We need the outer side sheet, on the right, for the upper half of a gluing machine. It hides posts and canopy tubes but leaves the work space open to the side.

z is from the floor, y from the cabinet's front face to the rear, x from the machine's middle to the right. The sheet is welded against faces at x 778: two 50 mm posts centred at y 717 and 1173, and 40 mm canopy tubes centred at z 1785 and 1888. The cabinet ends at z 825 and y 1200. The deck's side edge is at z 905.5 and ends at y 589.5. The monitor wall's front is at y 690, the canopy's underside at z 1760, the roof's lower edge at z 1908. The front fascia comes round the corner to y -62. Both are 2 mm sheets that arrive at 45 degrees with square-cut ends, so their inner corners reach z 1906.6 and y -60.6. Two bent strips are welded to our sheet's inner face, flush with its front edge; their front faces have a radius of 100 mm at the deck and 90 mm under the canopy.

A bar on the moving head passes outside the machine here, back to y 682, between z 1013.5 and 1148.5.

Finished outer face at x 780; 100 a year.

Between x 778 and 780 there is room for 2 mm, so this is a flat 2 mm DC01 sheet, laser cut in one piece, its edges broken by 0.3 mm by hand, and coated after welding. One piece leaves no seam between upright and canopy.

Its outline is a C that opens forward. The back part covers the posts from y 690 to 1200. The upper arm runs forward along the canopy to y -60.5, leaving a seam to the fascia that is 1.5 mm wide outside and 0.1 mm at the fascia's inner corner, and is 146.5 mm high, up to z 1906.5. A toe reaches forward to y 590 below deck level, where the deck's edge ends.

Both inner corners are curved like the strips: 90 mm under the canopy and 100 mm at the deck. A sharp corner there would gather the stress of the overhanging canopy. The lower curve ends at z 1005.5, 8 mm below the lowest place of the passing bar. Above it the edge stands at y 690, 8 mm behind the bar's rearmost place.

The bar clears the edge, but a hand between them doesn't. In normal work the bar comes to 28 mm from the edge with over 400 N behind it, and a hand needs 100 mm (ISO 13854). A fixed screen would close the side, so we ask the head's designer to shorten the bar before the machine runs. It is 560 mm long, but its ends carry nothing: cut to 110 mm, the width of the slide behind it, it reaches only x 610 at the buffer, 168 mm short of this sheet, and the side stays open.

Through the open side and front a hand can still reach the moving head, and this sheet can't guard that. Before the machine runs, light curtains there must stop the drives, set as far out as the stopping time asks (ISO 13855). We ask the designer of the machine's guards for them. They stand outside on posts of their own, so this sheet needs no holes for them, and its edge clears the bar at either length.

CAD program (FreeCAD, mm):

```python
"""Right upright. x = 0 is its inner face, at x 778 in the machine; y and z are the machine's."""

import math
import FreeCAD as App
import Part
from FreeCAD import Vector

DEPTH = 1200
HEIGHT = 1950
SKIN, COVER = 2, 1.5  # gauges of this sheet and of the deck
CABINET_TOP = 825
APRON = 100
BEARER_SIZE = 65
FRAME_TOP = CABINET_TOP - SKIN
BED = 15
BED_GAP = 1
BED_TOP = FRAME_TOP + BEARER_SIZE + BED_GAP + BED
DECK_Z = BED_TOP + COVER
WALL_Y = 690
FOOT_R = 100
HEAD_R = 90
TOE_Y = WALL_Y - FOOT_R
CANOPY_Z = 1760
ROOF_CHAMFER = 42
CORNER_CHAMFER = 38
RING_TOP = HEIGHT - ROOF_CHAMFER
FASCIA_TOP = RING_TOP - 1.5
FASCIA_START = CORNER_CHAMFER - APRON + 1.5


def upright_outline():
    head_start = Vector(0, WALL_Y - HEAD_R, CANOPY_Z)
    head_end = Vector(0, WALL_Y, CANOPY_Z - HEAD_R)
    foot_start = Vector(0, WALL_Y, DECK_Z + FOOT_R)
    toe = Vector(0, TOE_Y, DECK_Z)

    # middle points of the two arcs
    k = 1 - math.sqrt(0.5)
    head_mid = Vector(0, WALL_Y - HEAD_R * k, CANOPY_Z - HEAD_R * k)
    foot_mid = Vector(0, WALL_Y - FOOT_R * k, DECK_Z + FOOT_R * k)

    straight = Part.makePolygon([
        toe,
        Vector(0, TOE_Y, CABINET_TOP),
        Vector(0, DEPTH, CABINET_TOP),
        Vector(0, DEPTH, FASCIA_TOP),
        Vector(0, FASCIA_START, FASCIA_TOP),
        Vector(0, FASCIA_START, CANOPY_Z),
        head_start,
    ])
    head = Part.Arc(head_start, head_mid, head_end).toShape()
    wall = Part.LineSegment(head_end, foot_start).toShape()
    foot = Part.Arc(foot_start, foot_mid, toe).toShape()
    return Part.Face(Part.Wire(straight.Edges + [head, wall, foot]))


result = upright_outline().extrude(Vector(SKIN, 0, 0))
Part.show(result)
```
